Six control units and a circuit board of a driverless truck, 6.4 kg in all, need one upright carrier that can be wired on the bench. Datum: midway between the lower fixing points; y sideways, z up, in mm.

- Fixing: M6 threads at y = ±210, z = 0 and 290, in the edges of two painted 16 mm steel plates.
- Units, width x height at (y, z): 150 x 200 at (-122, 80); 70 x 160 at (2, 70); 140 x 76 at (122, 130); 170 x 120 at (112, 242); 90 x 112 at (-30, 245); 110 x 112 at (-142, 245).
- They take M5 screws, 7 mm from top and bottom and 10 mm from the sides. Units under 100 mm wide have two, on their centre line.
- The board stands on M3 standoffs with 4.2 mm shanks, at (120 ± 55, 32 ± 35).
- Eight cables up to 6 mm pass to the rear.
- The units shed heat and need an earth.
- 600 a year.

Heat and earthing settle the material: aluminium 5052, left bare, so that every unit's flange touches metal. At 6.35 mm the sheet spreads the heat and holds an M5 thread of more than one diameter. The units therefore screw on from the front, with no nuts behind. The panel's fixing screws are no sure earth, for they enter painted plates. One more M5 thread, at (192, 50), therefore takes an earth lead to the truck's frame. For the lead's other end, the designer of the plate at y = 210 is asked for an M5 thread in its outer face, with a spot 15 mm across kept free of paint.

The panel is a flat laser-cut rectangle, 436 x 341 mm, as wide as the plates that it bears on. Four 6.6 mm holes take the fixing screws, so the wired panel comes off as one unit. The twenty unit holes and the earth lead's are tapped, and the board's four are plain, for pressed-in standoffs.

The cables need a way through that no unit covers. Between the narrow unit at the bottom and the one above it there are 39 mm free, but beyond y = 27 the 170 x 120 unit leaves only 32 mm. An 80 x 20 mm window is cut there with its middle at z = 166, and with 8 mm corner radii for an edging strip. That leaves 6 mm above and below for the strip's lip. A window 24 mm high with its middle at z = 169 would stop 1 mm short of the 170 x 120 unit, and the lip would have no room.

CAD program (CadQuery, mm):

```python
"""Control panel, in the truck's coordinates: the brief's datum is at y = 0, z = 690. The units stand on the face at x = -206.35, and +x points to the rear."""

import cadquery as cq

T6 = 6.35
T16 = 15.88
SIDES = (-1, 1)
CLEAR = {3: 3.4, 4: 4.5, 5: 5.5, 6: 6.6, 8: 9, 10: 11, 12: 13.5}  # clearance holes of metric screws
LINK_Y = 188
LINK_GAP = 28
WEB_OUT = LINK_Y + LINK_GAP / 2 + T16
PANEL_X = -200
PANEL_Z, CABLE_WINDOW, WINDOW_SIZE = (655, 996), (2, 856), (80, 20)  # 6 mm above and below the window are left for its edging strip
EARTH_SCREW = (192, 740)  # M5 thread for the earth lead to the frame
PANEL_SCREWS = [(s * (WEB_OUT - T16 / 2), z) for s in SIDES for z in (690, 980)]
BOARD_AT = (120, 722)
BOARD_SCREWS = [(a * 55, b * 35) for a in SIDES for b in SIDES]
UNITS = {  # centre (y, z), size (across, high, deep), and what carries it: only the six marked "panel" are screwed on here
    "Traction drive": ((-122, 770), (150, 200, 72), "panel"),
    "Steering drive": ((2, 760), (70, 160, 95), "panel"),
    "Network switch": ((122, 820), (140, 76, 40), "panel"),
    "Computer": ((112, 932), (170, 120, 58), "panel"),
    "Safety controller": ((-30, 935), (90, 112, 80), "panel"),
    "Converter": ((-142, 935), (110, 112, 50), "panel"),
    "Main fuse": ((246, 905), (44, 112, 60), "bulkhead"),
    "Main contactor": ((304, 905), (56, 112, 60), "bulkhead"),
    "Fuse block": ((392, 905), (64, 130, 40), "bulkhead"),
    "Charge contactor": ((-320, 1040), (56, 110, 44), "bulkhead"),
}


def end_view(x, at=(0, 0)):
    """Workplane in (y, z); it extrudes toward +x."""
    return cq.Workplane("YZ", origin=(x, *at))


def pattern(centre, offsets):
    return [(centre[0] + u, centre[1] + v) for u, v in offsets]


def unit_screws(name):
    (y, z), (across, high, _), _ = UNITS[name]
    return [(y + a * (across / 2 - 10), z + b * (high / 2 - 7)) for a, b in ([(0, -1), (0, 1)] if across < 100 else [(a, b) for a in SIDES for b in SIDES])]


def screws_on(carrier):
    return [p for name, unit in UNITS.items() if unit[2] == carrier for p in unit_screws(name)]


window = end_view(PANEL_X - T6, CABLE_WINDOW).rect(*WINDOW_SIZE).extrude(T6).edges("|X").fillet(8)

panel = (
    end_view(PANEL_X - T6)
    .moveTo(0, sum(PANEL_Z) / 2)
    .rect(2 * WEB_OUT, PANEL_Z[1] - PANEL_Z[0])
    .extrude(T6)
    .edges("|X")
    .fillet(6)
    .pushPoints(PANEL_SCREWS)
    .circle(CLEAR[6] / 2)
    .cutBlind(T6)
    .pushPoints([*screws_on("panel"), EARTH_SCREW])
    .circle(5 / 2)
    .cutBlind(T6)
    .pushPoints(pattern(BOARD_AT, BOARD_SCREWS))
    .circle(4.2 / 2)
    .cutBlind(T6)
    .cut(window)
)

result = panel
```
